Fifty a year of a small adaptor, for the top of a drone's antenna mast. It joins a 4 mm aluminium rod to a round satellite receiver, 55 mm across and 35 g, which has a compass inside. Once assembled, the receiver may never turn on the rod.

Datum: the rod's top end, on its axis. The rod has a 2 mm cross hole 5 mm below that end, running fore and aft. The receiver's flat base lies square to the rod, at least 2 mm above its end. Two M2.5 threads, 5 mm deep, open downward in that base, 11 mm ahead of the axis and 11 mm behind it. Their screws are M2.5 × 6 with 4.7 mm heads, driven from below with a key.

Landings load it with 3 g. It works in sun and dust.

The piece is a stem for the rod and a flange for the receiver, both about one axis. Turning makes them square to each other in one chucking, and 6061 keeps the weight at the mast's top low.

The stem is 8 mm across with a 4.1 mm bore, 10 mm deep, which leaves a thin gap for adhesive round the rod. Glue alone could creep, so a 2 mm pin goes through stem and rod, 5 mm below the rod's end. Its hole in the stem is 1.98 mm, a press fit.

The flange is 30 mm across and 2 mm thick, so that a 6 mm screw reaches 4 mm into the receiver's 5 mm thread. Two 2.9 mm holes stand 11 mm to each side of the axis. A cone joins stem and flange, and widens only to 12 mm. The 4.7 mm screw heads start 8.65 mm from the axis, so heads and key stay clear of it. The whole is 13 mm high.

CAD program (CadQuery, mm):

```python
"""Antenna seat. The origin is the stem's lower end, on the axis, 10 mm below the rod's top end; Z points up and X ahead."""

import cadquery as cq

M25_CLEAR = 2.9
DOWEL_GRIP = 0.02
MAST_D = 4
SEAT_D, SEAT_H, SEAT_SOCKET, SEAT_FLANGE_T = 30, 13, 10, 2
MAST_HOLE = MAST_D + 0.1
SEAT_PROFILE = [(3.5, 0), (4, 0.5), (4, SEAT_H - 4), (6, SEAT_H - SEAT_FLANGE_T), (SEAT_D / 2, SEAT_H - SEAT_FLANGE_T), (SEAT_D / 2, SEAT_H)]
SEAT_PIN_D = 2
SEAT_PIN_Z = 5
GPS_SCREWS = [(-11, 0), (11, 0)]


pin_hole = (
    cq.Workplane("YZ")
    .center(0, SEAT_PIN_Z)
    .circle((SEAT_PIN_D - DOWEL_GRIP) / 2)
    .extrude(SEAT_D / 2, both=True)
)

seat = (
    cq.Workplane("XZ")
    .polyline([(0, 0)] + SEAT_PROFILE + [(0, SEAT_H)])
    .close()
    .revolve(360, (0, 0), (0, 1))
    .faces("<Z")
    .workplane(origin=(0, 0, 0))
    .hole(MAST_HOLE, SEAT_SOCKET)
    .cut(pin_hole)
    .faces(">Z")
    .workplane(origin=(0, 0, SEAT_H))
    .pushPoints(GPS_SCREWS)
    .hole(M25_CLEAR)
)

result = seat
```
